- Gives a thumb screw its thread in the wall of an acrylic buffer tank, without letting buffer out.
- Datum: the wall's outer face, on the axis of a 9 mm hole through the 6 mm wall.
- The screw is M4 x 0.7 and enters from inside. It clamps a 6 mm plate to the wall's inner face, and its tip ends 2 mm outside the datum.
- The hole's lower edge is 0.5 mm under the fill line. An overfilled tank spills only 4 mm above that line, level with the hole's axis.
- A lid skirt slides down past the outside, its inner face 7 mm from the datum.
- Tightening and undoing take up to 300 N mm.
- Buffer at up to 60 °C.
- 800 are needed a year.

Acrylic rod takes the same solvent cement as the wall, and the part is round, so it is turned and tapped.

An 8.8 mm spigot, 6 mm long, fills the wall with 0.1 mm of cement gap all round. A 13 mm head sits outside, so the screw's pull presses it onto the wall instead of peeling it off. Its cemented ring is 69 mm² at a mean radius of 5.5 mm: 300 / (69 x 5.5) = 0.8 MPa in shear.

The thread hole is blind and 10.2 mm deep. The screw uses 8 mm, which leaves 2.2 mm beyond its tip and a 1.3 mm bottom that closes the leak path along the thread.

The head is 5.5 mm high, 1.5 mm short of the skirt. A 2 mm chamfer lets a skirt that comes down off centre slide past.

The model, in OpenSCAD:

```openscad
// Screw bush. Cemented into the end wall. Its thread is blind, so that no buffer creeps out along the thumb screw.

$fn = 96;

SHEET = 6;
CLAMP_D = 4;
BUSH_D = 9;
BUSH_HEAD_D = 13;
BUSH_HEAD_H = 5.5;
BUSH_CHAMFER = 2;
BUSH_HOLE = 10.2;
CEMENT_GAP = 0.2;
eps = 0.01;

module body() {
    head_r = BUSH_HEAD_D / 2;
    shank_r = (BUSH_D - CEMENT_GAP) / 2;

    rotate_extrude()
        polygon([
            [0, -BUSH_HEAD_H],
            [head_r - BUSH_CHAMFER, -BUSH_HEAD_H],
            [head_r, -BUSH_HEAD_H + BUSH_CHAMFER],
            [head_r, 0],
            [shank_r, 0],
            [shank_r, SHEET],
            [0, SHEET]
        ]);
}

difference() {
    body();
    translate([0, 0, SHEET - BUSH_HOLE])
        cylinder(h = BUSH_HOLE + eps, d = CLAMP_D);
}
```
